Two battery blocks, 25 kg together, lie one on the other in a robot's tray and slide out through an opening in each side wall. One part bars each opening and keeps the blocks from moving sideways.

- Opening: 196 mm wide, 188 mm high. Datum: its centre, on the wall's outer face.
- M4 nuts behind holes in the wall, 116.5 mm left and right, at mid-height.
- The joint between the blocks lies 7 mm below the centre; their ends stand 4 mm inside the wall's outer face.
- A self-adhesive sponge pad, 96 x 32 x 6 mm, goes between part and blocks and must grip both.
- Load: 80 N outward, from a 10° lean while braking at 1.5 m/s².
- Battery terminals are near: a dropped part must not short them.
- Off and on with a hand tool at each battery change.
- 200 a year.

A flat 40 x 2 mm steel strip over the 233 mm between the screws would bow 3.8 mm under 80 N, more than the 2 mm by which the sponge is squeezed, and the blocks would come loose. Bending up a lip along each edge, 12 mm high overall, makes a channel that bows only about 0.1 mm. The lips point outward, so the inside stays flat for the pad, whose 32 mm width is exactly the flat between the bends.

The channel is centred on the joint between the blocks, so one pad grips both. Its two screw holes therefore sit 7 mm above its middle line, where the nuts are. The length of 249 mm leaves 8 mm beyond each hole.

It is laser-cut and bent from 2 mm DC01. A powder coat insulates it against the terminals.

CAD program (FreeCAD, mm):

```python
"""Battery strap. A channel across the opening in a tray wall.
Drawn where it sits in the robot, x outward and z up: the opening's centre, on the wall's outer face, is at (144, -62.5, 170)."""

import FreeCAD as App
import Part
from FreeCAD import Vector

BRIDGE_Z = 249
BUFFER_H = 25
SHEET = 2
DECK_Z = BRIDGE_Z + BUFFER_H
TRAY_HALF = 144
TRAY_Y = (-195, 70)
TRAY_Z = 66
TRAY_MID = sum(TRAY_Y) / 2
BATTERY = (280, 184, 97)
BATTERY_WAY_Z = (TRAY_Z + DECK_Z) / 2
STRAP_W, STRAP_LIP, STRAP_Z = 40, 8, TRAY_Z + BATTERY[2]
PANEL_SCREW = 16
CLEAR = {3: 3.4, 4: 4.5, 5: 5.5, 6: 6.6, 8: 9}
RIGHT = Vector(1, 0, 0)


def rounded_block(inset, radius):
    """The strap's envelope, inset from the web and the flanges, with its two long edges at the web rounded."""
    x = TRAY_HALF + inset
    width = STRAP_W - 2 * inset
    block = Part.makeBox(2 * SHEET + STRAP_LIP - inset, long, width,
                         Vector(x, TRAY_MID - long / 2, STRAP_Z - width / 2))
    edges = [e for e in block.Edges
             if abs(e.CenterOfMass.x - x) < 0.01 and abs(e.Length - long) < 0.01]
    return block.makeFillet(radius, edges)


def panel_screws(x, heights):
    return [Vector(x, y, z) for y in (TRAY_Y[0] + PANEL_SCREW, TRAY_Y[1] - PANEL_SCREW) for z in heights]


long = TRAY_Y[1] - TRAY_Y[0] - PANEL_SCREW
strap = rounded_block(0, 2 * SHEET).cut(rounded_block(SHEET, SHEET))
for point in panel_screws(TRAY_HALF, [BATTERY_WAY_Z]):
    strap = strap.cut(Part.makeCylinder(CLEAR[4] / 2, SHEET, point, RIGHT))

result = strap
Part.show(result)
```
